- Carries one end of a 30 mm shaft in a jacking robot. The same piece serves the lift's shafts and the wheel rockers' pins.
- Datum: the middle of its flat steel seat. The shaft's axis is 49 mm above it.
- Bush: 34 mm outside, 16 mm long, with a 42 mm flange.
- The seat has M8 threads at ±33.5 mm, and 6 mm dowels at ±14 mm that stand 8 mm proud.
- On the lift it bears 5.4 kN down and 4.2 kN along the seat. On a rocker it is pulled up with 2.8 kN.
- Room: 30 mm along the shaft. A moving link passes 44 mm to one side of the axis.
- Slow swinging motion, no lubrication.
- Seven in each robot, 2100 a year.

Seven identical blocks in each robot justify one shape that bears both push and pull. I cut the outline from 20 mm 6061-T6 plate by laser, then bore the seat and machine the sole from it, so the axis height is true.

The plate stands on edge, in line with the lengthwise force. Its body is 48 mm wide and 77 mm high, with 7 mm beside the bore and 11 mm above. Under the upward pull the two sides see 2800 / (2 x 7 x 20) = 10 MPa. The bush sees sqrt(5.4² + 4.2²) = 6.8 kN over 30 x 16 mm, or 14 MPa, which a dry lined bush bears at this speed.

Two feet, 18 mm high, take the M8 screws outside the body, so a key reaches them from above. They end at 42 mm, short of the link. The dowel holes are 10 mm deep for 8 mm of dowel.

The part in CadQuery (millimetres):

```python
"""Bearing block, drawn lying flat: x runs along the seat, y up from it, and z along the shaft from one face. The middle of the seat is at (0, 0, 10)."""

import cadquery as cq

CLEAR = {3: 3.4, 4: 4.5, 5: 5.5, 6: 6.6, 8: 9, 10: 11}  # ISO 273 clearance holes
LEAD = 0.5  # lead-in chamfer of bores and shaft ends
WHEEL_D = 180
AXLE_Z = WHEEL_D / 2
BASE_Z = 29
BASE_T = 8
DECK = BASE_Z + BASE_T
PAD_T = 4
SEAT_Z = DECK + PAD_T
MAIN_BUSH = (30, 34, 16, 42)
BLOCK_T, BLOCK_R, BLOCK_FOOT, BLOCK_SCREW, BLOCK_EAR, BLOCK_DOWEL = 20, 24, 18, 33.5, 8.5, 14
BLOCK_H = AXLE_Z - SEAT_Z
DOWEL_HOLE = 6.1
DOWEL_DEPTH = 10

BLOCK_SCREWS, BLOCK_DOWELS = (-BLOCK_SCREW, BLOCK_SCREW), (-BLOCK_DOWEL, BLOCK_DOWEL)


def make_bearing_block():
    # Upright and feet
    upright = (
        cq.Workplane("XY")
        .box(2 * BLOCK_R, BLOCK_H + BLOCK_R + 4, BLOCK_T, centered=(True, False, False))
        .edges("|Z and >Y")
        .fillet(BLOCK_R - 4)
    )
    feet = (
        cq.Workplane("XY")
        .box(2 * (BLOCK_SCREW + BLOCK_EAR), BLOCK_FOOT, BLOCK_T, centered=(True, False, False))
        .edges("|Z and >Y")
        .fillet(2)
    )
    inner_corners = cq.selectors.BoxSelector(
        (-BLOCK_R - 1, BLOCK_FOOT - 1, 0), (BLOCK_R + 1, BLOCK_FOOT + 1, BLOCK_T)
    )
    block = upright.union(feet).edges("|Z").edges(inner_corners).fillet(2.5)

    # Bore for the bush, with a lead-in at both ends
    bore = MAIN_BUSH[1]
    block = (
        block.faces(">Z")
        .workplane(origin=(0, BLOCK_H, 0))
        .hole(bore)
        .edges("%CIRCLE")
        .filter(lambda e: abs(e.radius() - bore / 2) < 0.01)
        .chamfer(LEAD)
    )

    # Screw and dowel holes, from the seat
    seat = cq.Workplane("XZ", origin=(0, 0, BLOCK_T / 2))
    return (
        block.copyWorkplane(seat)
        .pushPoints([(x, 0) for x in BLOCK_SCREWS])
        .hole(CLEAR[8])
        .copyWorkplane(seat)
        .pushPoints([(x, 0) for x in BLOCK_DOWELS])
        .cskHole(DOWEL_HOLE, DOWEL_HOLE + 2 * LEAD, 90, depth=DOWEL_DEPTH)
    )


result = make_bearing_block()
```
